This part sets the volume that an electronic pipette draws: it moves through a fixed seal and displaces air. Distances run down from the drive nut's lower face, at the zero position.
- Nut: 5.4 mm across, with an M4 x 0.5 socket 4.5 mm deep.
- Travel: 13.5 mm up and 2 mm down. 13.5 mm must displace at least 300 µl; a drive step of 1.98 µm at most 0.1 µl.
- Seal: rubber ring 5.5 mm inside, 1 mm thick, in a gland 7.25 mm across, from 3.4 to 4.5 mm. Squeeze 10 to 20%. The ring is pushed over the part at assembly and at each cleaning.
- Chamber: 5.8 mm bore, floor at 22 mm.
- Drag: 2.5 N at most, greased.
- Wiped with isopropanol every few months.
- Needed: 4,000 a year.

The seal and the volume agree on 5.5 mm. That squeezes the ring by 12%, gives 23.76 mm² x 13.5 = 321 µl, and makes a step 0.047 µl.

An error in diameter counts double: 0.01 mm is 0.36% of the volume. So it is turned from 420 stainless, hardened, then ground and polished. The hard, smooth surface also spares the rubber.

The length follows from the travel. At the top the seal's lower edge lies 18 mm below the nut, and at the bottom the chamber's floor lies 20 mm below it. A length of 19.5 mm leaves 0.5 mm over the floor. Its last 0.9 mm tapers by 0.35 mm a side, so that the ring slides on without being cut, and 18.6 mm of full diameter remain.

An M4 x 0.5 stud, 4 mm long with a relief at its root, pulls the shoulder square against the nut.

The part in OpenSCAD (millimetres):

```openscad
// Piston. Z runs up from its lower end; the drive nut's lower face, the brief's datum, lies at Z = PISTON_L.

$fn = 96;

PISTON_D = 5.5;
PISTON_L = 19.5;
PISTON_THREAD = 4;
PISTON_STUD = 4;

r = PISTON_D / 2;
stud = PISTON_THREAD / 2;
top = PISTON_L + PISTON_STUD;

// A solid of revolution about Z through [radius, height] points.
module turned(profile) {
    rotate_extrude()
        polygon(profile);
}

turned([
    [0, 0],
    [r - 0.35, 0],
    [r, 0.9],
    [r, PISTON_L],
    [stud - 0.35, PISTON_L],
    [stud - 0.35, PISTON_L + 1],
    [stud, PISTON_L + 1],
    [stud, top - 0.35],
    [stud - 0.35, top],
    [0, top]
]);
```
